- Closes the underside of a vertical slide's guide block and holds the lifting cylinder.
- Datum: the cylinder's axis on the plate's top face; x to the rear, y across.
- Cylinder: stands on the top face; nose thread M22 x 1.5, 12.5 long; 158 N up or 99 N down. Its air ports must stay turned to the front.
- Guide block above: x -16 to 26, y ±43, with M4 threads at x ±11.5, y ±38, and 4 mm dowels at x 19, y ±29, 5 mm deep in the plate.
- Two 12 mm guide rods pass at y ±29. Their pressed bushes, 19 outside, end at the top face and must not creep out.
- The rear face lies against a yoke with M5 threads at y ±17, 6.5 mm below the datum. A key can reach screws for them only from the front.
- 200 units a year, one in each.

The nose thread is 12.5 mm long, so a 13 mm plate takes all of it, with 0.5 mm to spare. Outline, thread and dowel holes are milled in one clamping from 6061. This keeps the cylinder midway between the rods and the rear face flush with the block's.

The rods pass through 13 mm holes. These clear the rods but leave a ring under each 19 mm bush, so the plate also keeps the bushes in.

Two M5 screws run from the front through the whole 42 mm depth into the yoke. At y ±17 they pass between the cylinder thread and the rod holes, with 3.2 and 2.7 mm of wall. Their heads are sunk 5.5 mm.

An M5 set screw from the rear bears on the nose thread and locks the cylinder with its ports to the front. It goes in before the plate meets the yoke, which then covers it.

CAD program (FreeCAD, mm):

```python
"""Z plate."""

import FreeCAD as App
import Part
from FreeCAD import Vector

CLEARANCE = {2.5: 2.9, 3: 3.4, 4: 4.5, 5: 5.5, 6: 6.6}
COUNTERBORE = {2.5: 4.8, 4: 8, 5: 9.5}
PRESS = 0.02

Z_CYL_NOSE = 22  # thread of nose and tail
HEAD_SINK = 5.5
DOWEL_D, DOWEL_L = 4, 10
Z_BLOCK_X = (-16, 26)
Z_BLOCK_W = 86
Z_PLATE_T = 13
Z_ROD_D = 12
Z_RODS = (-29, 29)
Z_PLATE_SCREWS = [Vector(x, y, 0) for x in (-11.5, 11.5) for y in (-38, 38)]
Z_PLATE_DOWELS = [Vector(19, y, 0) for y in Z_RODS]  # keep the cylinder between the bushes, and both faces flush on the yoke
Z_CROSS_SCREWS = [Vector(Z_BLOCK_X[0], y, -Z_PLATE_T / 2) for y in (-17, 17)]
NOSE_LOCK = Vector(Z_BLOCK_X[1], 0, -Z_PLATE_T / 2)
EX = Vector(1, 0, 0)
EZ = Vector(0, 0, 1)


# The mouth of each hole is at point, in a face that looks along normal.
def lead_in(point, normal, d, size):
    return Part.makeCone(d / 2 + size, d / 2, size, point, normal * -1)


def bored(point, normal, d, depth, lead=0):
    hole = Part.makeCylinder(d / 2, depth, point, normal * -1)
    if lead:
        hole = hole.fuse(lead_in(point, normal, d, lead))
    return hole


def drilled(point, normal, d, depth):
    tip = Part.makeCone(d / 2, 0, 0.3 * d, point - normal * depth, normal * -1)
    return bored(point, normal, d, depth).fuse(tip)


def reamed(point, normal, d, depth):
    pilot = drilled(point, normal, round(d - 0.2, 1), depth + 1)
    return pilot.fuse(bored(point, normal, d, depth, 0.3))


def counterbored(point, normal, m, sink, through):
    hole = bored(point, normal, CLEARANCE[m], through)
    return hole.fuse(bored(point, normal, COUNTERBORE[m], sink))


part = Part.makeBox(
    Z_BLOCK_X[1] - Z_BLOCK_X[0], Z_BLOCK_W, Z_PLATE_T,
    Vector(Z_BLOCK_X[0], -Z_BLOCK_W / 2, -Z_PLATE_T),
)
part = part.cut(bored(Vector(0, 0, 0), EZ, Z_CYL_NOSE, Z_PLATE_T))
for y in Z_RODS:
    part = part.cut(bored(Vector(0, y, 0), EZ, Z_ROD_D + 1, Z_PLATE_T))
for p in Z_PLATE_SCREWS:
    part = part.cut(bored(p, EZ, CLEARANCE[4], Z_PLATE_T))
for p in Z_PLATE_DOWELS:
    part = part.cut(reamed(p, EZ, DOWEL_D - PRESS, DOWEL_L / 2))
for p in Z_CROSS_SCREWS:
    part = part.cut(counterbored(p, EX * -1, 5, HEAD_SINK, Z_BLOCK_X[1] - Z_BLOCK_X[0]))
part = part.cut(bored(NOSE_LOCK, EX, 5, Z_BLOCK_X[1]))

result = part.removeSplitter()
Part.show(result)
```
